In a small drive for a robot's wheel, this double gear takes the motor's first reduction and passes it on.

- Runs free on a fixed 2 mm steel pin, between a 4.6 mm thrust pad (datum, 0) and a 5 mm pad at 6.9 mm.
- Driven by a motor pinion of 12 teeth, module 0.5, profile shift +0.3, 10 mm away, lying from 3.6 to 6.8 mm.
- Drives a wheel of 36 teeth, module 0.6, shift -0.3, 14.4 mm away, lying from 0.1 to 3.3 mm.
- The first reduction is 28:12, the second 36:12.
- Speed about 2,300 rpm. Torque 12 mN m in steady running, 28 mN m at peak.
- Closed, dry case, indoors; it should run quietly without service.
- 400,000 a year, two to a robot.

Acetal suits a light, fast gear on a steel pin: it runs quietly and needs little grease. At the peak, the small gear's teeth carry 28 / 3.6 = 7.8 N. Over a 3.2 mm face that is about 12 MPa, which acetal bears.

Both gears are moulded as one piece, so no joint has to carry the torque. The large one has 28 teeth and is 3.2 mm wide; the small one has 12 teeth and is 3.5 mm long. Together they are 6.7 mm, which leaves 0.2 mm of end play between the pads.

Twelve teeth would be undercut at standard depth. A shift of +0.3 avoids that, and the large gear takes -0.3 to match its own pinion, so both centre distances stay standard. The bore is 2.15 mm. The gear is fed through a pin gate 3.8 mm from its axis, outside the 5 mm thrust pad.

CAD program (build123d, mm):

```python
"""First gear, the other way up from the brief: z = 0 is the large gear's outer face, 6.8 mm above the datum, and z runs down toward the 4.6 mm pad."""

import math
from build123d import *

DRAFT = 0.55
LAYER_A = 2.1
LAYER_B = 5.6
GEAR_W = 3.2
WHEEL_STAGES = [(0.8, 36, 12, 85), (0.7, 38, 12, 58), (0.6, 36, 12, 10), (0.5, 28, 12, 3)]  # module, wheel, pinion, heading; from the axle back to the motor


def polar(r, angle, centre=(0, 0)):
    return centre[0] + r * math.cos(math.radians(angle)), centre[1] + r * math.sin(math.radians(angle))


def disc(d, *centres):
    return [Face(Wire.make_circle(d / 2, Plane((*c[:2], 0)))) for c in centres or [(0, 0)]]


def teeth(module, count, shift=0.0):
    """A spur gear of 20 degrees, with a tooth on +x and the backlash of moulded teeth."""
    pitch, alpha = module * count / 2, math.radians(20)
    base, tip, root = pitch * math.cos(alpha), pitch + module * (1 + shift), pitch - module * (1.25 - shift)
    involute = lambda r: math.tan(a := math.acos(min(1, base / r))) - a
    half = lambda r: math.degrees((math.pi / 2 + 2 * shift * math.tan(alpha) - 0.1) / count + involute(pitch) - involute(r))
    edges = []
    for k in range(count):
        a = 360 * k / count
        up, down = ([polar(r, a + way * half(r)) for r in (root, (root + tip) / 2 + 0.1 * module, tip)] for way in (-1, 1))
        edges += [Edge.make_three_point_arc(*up), Edge.make_line(up[2], down[2]), Edge.make_three_point_arc(*down[::-1]), Edge.make_line(down[0], polar(root, a + 360 / count - half(root)))]
    return [Face(Wire(edges))]


def extruded(sketch, z0, z1, draft=0.0, plane=Plane.XY):
    """Solids with the sketch's outline at z0, which narrow toward z1 by the draft."""
    solids = []
    for face in sketch:
        solid = Solid.extrude(Pos(0, 0, z0) * face, (0, 0, z1 - z0))
        if draft:
            walls = [f for f in solid.faces() if abs(f.normal_at().Z) < 0.5]
            solid = solid.draft(walls, Plane((0, 0, z0), z_dir=(0, 0, math.copysign(1, z1 - z0))), draft)
        solids.append(plane.location * solid)
    return solids


def boss(sketch, z0, z1, plane=Plane.XY, draft=DRAFT):
    add(extruded(sketch, z0, z1, draft, plane))


def pocket(sketch, z0, z1, plane=Plane.XY, draft=DRAFT):
    add(extruded(sketch, z0, z1, draft, plane), mode=Mode.SUBTRACT)


def plate(sketch, z0, z1, plane=Plane.XY):
    boss(sketch, z0, z1, plane, 0)


def hole(sketch, z0, z1, plane=Plane.XY):
    pocket(sketch, z0, z1, plane, 0)


SHIFT = 0.3  # profile shift of the pinions, which their wheels give back
stage = 3
bore = 2.15

(module, big, _, _), (next_module, _, small, _) = WHEEL_STAGES[stage], WHEEL_STAGES[stage - 1]
with BuildPart() as gear:
    plate(teeth(module, big, -SHIFT), 0, GEAR_W)
    plate(teeth(next_module, small, SHIFT), GEAR_W, LAYER_B - LAYER_A + GEAR_W)
    hole(disc(bore), 0, 9)

result = gear.part
```
